Job: join a swinging rocker to a grinder's cross slide and push it to and fro, up to 48 double strokes a minute.

- Pin centres: 172.3 mm apart. Both pins are 12 mm in diameter and parallel.
- Each end sits in a fork with a slot 16 wide. The slot's floor is 26 from the pin's centre at the rocker and 19 at the slide.
- Bearings: graphite-plugged bronze bushes, 12 bore, 16 outside, 15 long.
- Force: 300 N, push and pull.
- The link swings a few degrees about each pin.
- Coolant mist; the pins have no oilers.

Twenty are needed each year.

This is a flat bar with two eyes. I cut it by laser from 15 mm C45 plate, which gives the whole outline in one pass, and drill and ream both holes afterwards to 16 mm for the bushes. The laser doesn't cut the holes, because it leaves a hard skin on C45 that blunts the reamer.

The thickness matches the bushes' length and leaves 0.5 mm on each side in the 16 mm slots. Rolled plate can come up to about 1 mm too thick, which would fill the slots, so I mill it down to 15 mm where it is over. The eyes are 36 mm across: their radius of 18 clears the tighter slot's floor by 1 mm and leaves 10 mm of steel round each bush, so a press fit won't stretch them.

The shank is 20 mm wide. At 300 N it carries 300 / (20 x 15) = 1 MPa, so fatigue and buckling don't decide anything. The bushes see 300 / (12 x 15) = 1.7 MPa, which is low for bronze. Their graphite lubricates them, so the eyes need no oil holes.

The part in FreeCAD (millimetres):

```python
"""Slide link."""

from math import sqrt

import FreeCAD as App
import Part
from FreeCAD import Vector

Z = Vector(0, 0, 1)
ROCKER = Vector(255, 272, 915)
ROCKER_TOP = Vector(0, 0, 213)
PIN_BUSH = (12, 16, 15)
LINK_POST = Vector(ROCKER.x, 100, 1138)

LINK_RUN = ROCKER + ROCKER_TOP - LINK_POST

length = LINK_RUN.Length
radius = 18
half_width = 10
thickness = 15
z = -thickness / 2

# The straight sides meet the round ends this far from the pin centres
reach = sqrt(radius**2 - half_width**2)
a = Vector(reach, -half_width, z)
b = Vector(length - reach, -half_width, z)
c = Vector(length - reach, half_width, z)
d = Vector(reach, half_width, z)

profile = Part.Wire([
    Part.LineSegment(a, b).toShape(),
    Part.Arc(b, Vector(length + radius, 0, z), c).toShape(),
    Part.LineSegment(c, d).toShape(),
    Part.Arc(d, Vector(-radius, 0, z), a).toShape(),
])
link = Part.Face(profile).extrude(Z * thickness)

for x in (0, length):
    link = link.cut(Part.makeCylinder(PIN_BUSH[1] / 2, thickness, Vector(x, 0, z), Z))

result = link
Part.show(result)
```
